Design the carrier of a 3.4 kg transfer switch (20,000 a year) that hangs upright indoors on a flat panel with room for 310 × 190 mm, and that earths every steel part screwed to it. Measured across/up in mm from the middle of its lower edge, M5 panel screws sit at ±130.5/10 and ±130.5/152, an M5 earth screw at 104/8.3, M4 screws of steel parts at ±64.5/73, ±89.5/73, ±41.5/68, ±41.5/85, ±41.2/45, ±41.2/101, ±112.8/45 and ±112.8/101, and 3 mm dowels that set their height at ±56.5/73, ±97.5/73 and ±41.5/60. Plastic parts take M4 screws at only 0.8 N m at ±59/156.5, ±113/156.5, ±33.5/9.3, ±42.7/10.3, ±56/10.3, ±118/10.3, ±24/112, ±131.2/135, ±128/78 and ±128/95, and the longest screw reaches 6.5 mm behind the front face. Above the lower panel screws, plastic covers stand on the front face from 14.8 mm up.

Every part of the switch hangs on this plate, and its screw tips must stay off the panel. I draw it from 2 mm DC01 sheet as a tray of 276 × 162 mm. At 20,000 a year the press tools pay, and drawing closes the corners without welding.

The tray is 9 mm deep. Its rim stiffens the flat face and leaves 9 − 6.5 = 2.5 mm between the longest screw and the panel.

The plastic parts need only 0.8 N m, so their 20 M4 threads are tapped straight into the sheet, with 2/0.7 = about three turns. The steel parts are tightened harder. They get 16 holes of 5.4 mm for M4 clinch nuts, and the earth screw gets one of 6.4 mm for M5.

Six holes of 2.98 mm grip the dowels. The panel slots, 5.8 × 9.5 mm, stand upright and leave an M5 screw 9.5 − 5 = 4.5 mm in height. Only the lower half of that, 2.25 mm, can be used, to raise the switch: in the middle of a lower slot a 9.5 mm screw head already reaches 10 + 4.75 = 14.75 mm, just under the covers.

The plate is powder coated, with threads and seats masked so that steel meets bare steel for the earth path.

The model, in CadQuery:

```python
"""Base plate. A shallow drawn tray with closed corners; the tips of the screws stay inside its rim.

It lies on its back: X across, Y up from the lower edge, Z out of the front face. In the names below, Z stands for height.
"""

import cadquery as cq

M4 = 4
M5 = 5
FIBRE_T = 0.8  # sheet for arc chutes and insulation
PLATE_W, PLATE_H, PLATE_T, PLATE_RIM, PLATE_BEND, PLATE_CORNER = 276, 162, 2, 9, 1, 4
MOUNT_X, MOUNT_Z, MOUNT_SLOT = 130.5, (10, 152), (9.5, 5.8)  # upright slots for M5, at all four places
EARTH_AT = (104, 8.3)
CLINCH_SHANK = {M4: 5.4, M5: 6.4}
DOWEL_D = 3
DOWEL_TIGHT = 0.02
PITCH = 18
BLOCK_X = 86
BLOCK_Z = 145
LOAD_Z, LOAD_EAR_X = 9.3, 33.5
FLANGE_SCREW = 11.5
TOP_EAR = (131.2, 135)
LOW_EAR_X = (56, 118)
LOW_EAR_Z = 10.3
HOUSE_EAR_X, HOUSE_SCREW = 42.7, (24, 112)
RAIL_HOLES = 25
RAIL_PINS = 41
BREAKER_X, BREAKER_Z, BREAKER_W = 77, 73, 3 * PITCH
CHEEK_FOOT = 28
CHEEK_SCREW = 8
CHEEK_X = BREAKER_W / 2 + FIBRE_T
STAND_X = 121
STAND_Z = (73, 100)
BRACKET_HOLES = 41.5
BRACKET_SCREWS, BRACKET_PINS = ([(s * BRACKET_HOLES, z) for s in (-1, 1) for z in heights] for heights in ((68, 85), (60,)))
SIDES = (-1, 1)
MOUNT_SPOTS = [(s * MOUNT_X, z) for s in SIDES for z in MOUNT_Z]
BLOCK_SCREWS = [(s * BLOCK_X + k * PITCH, BLOCK_Z + FLANGE_SCREW) for s in SIDES for k in (-1.5, 1.5)] + [(s * LOAD_EAR_X, LOAD_Z) for s in SIDES]
COVER_SCREWS = [(s * x, z) for s in SIDES for x, z in (TOP_EAR, *((x, LOW_EAR_Z) for x in LOW_EAR_X))]
RAIL_SCREWS = [(s * BREAKER_X + k * RAIL_HOLES / 2, BREAKER_Z) for s in SIDES for k in SIDES]
DOWELS = [(s * BREAKER_X + k * RAIL_PINS / 2, BREAKER_Z) for s in SIDES for k in SIDES] + BRACKET_PINS
CHEEK_SCREWS = [(s * BREAKER_X + k * (CHEEK_X + CHEEK_SCREW), BREAKER_Z + j * CHEEK_FOOT) for s in SIDES for k in SIDES for j in SIDES]
HOUSE_SCREWS = [(s * HOUSE_EAR_X, LOW_EAR_Z) for s in SIDES] + [(s * HOUSE_SCREW[0], HOUSE_SCREW[1]) for s in SIDES]
STAND_SCREWS = [(s * (STAND_X + 7), z) for s in SIDES for z in (STAND_Z[0] + 5, STAND_Z[1] - 5)]
FRAME_SCREWS = RAIL_SCREWS + CHEEK_SCREWS + BRACKET_SCREWS  # steel on steel, in clinch nuts
EAR_SCREWS = BLOCK_SCREWS + COVER_SCREWS + HOUSE_SCREWS + STAND_SCREWS  # on plastic ears at 0.8 N m, a quarter of what strips the plate's three threads


tray = (
    cq.Workplane("XY")
    .moveTo(0, PLATE_H / 2)
    .rect(PLATE_W, PLATE_H)
    .extrude(-PLATE_RIM)
    .edges("|Z")
    .fillet(PLATE_CORNER)
    .faces(">Z")
    .edges()
    .fillet(PLATE_BEND + PLATE_T)
    .faces("<Z")
    .shell(-PLATE_T)
)

result = (
    tray
    .pushPoints(MOUNT_SPOTS)
    .slot2D(*MOUNT_SLOT, angle=90)
    .cutBlind(-PLATE_T)
    .pushPoints(EAR_SCREWS)
    .circle(M4 / 2)
    .cutBlind(-PLATE_T)
    .pushPoints(DOWELS)
    .circle((DOWEL_D - DOWEL_TIGHT) / 2)
    .cutBlind(-PLATE_T)
    .pushPoints(FRAME_SCREWS)
    .circle(CLINCH_SHANK[M4] / 2)
    .cutBlind(-PLATE_T)
    .pushPoints([EARTH_AT])
    .circle(CLINCH_SHANK[M5] / 2)
    .cutBlind(-PLATE_T)
)
```
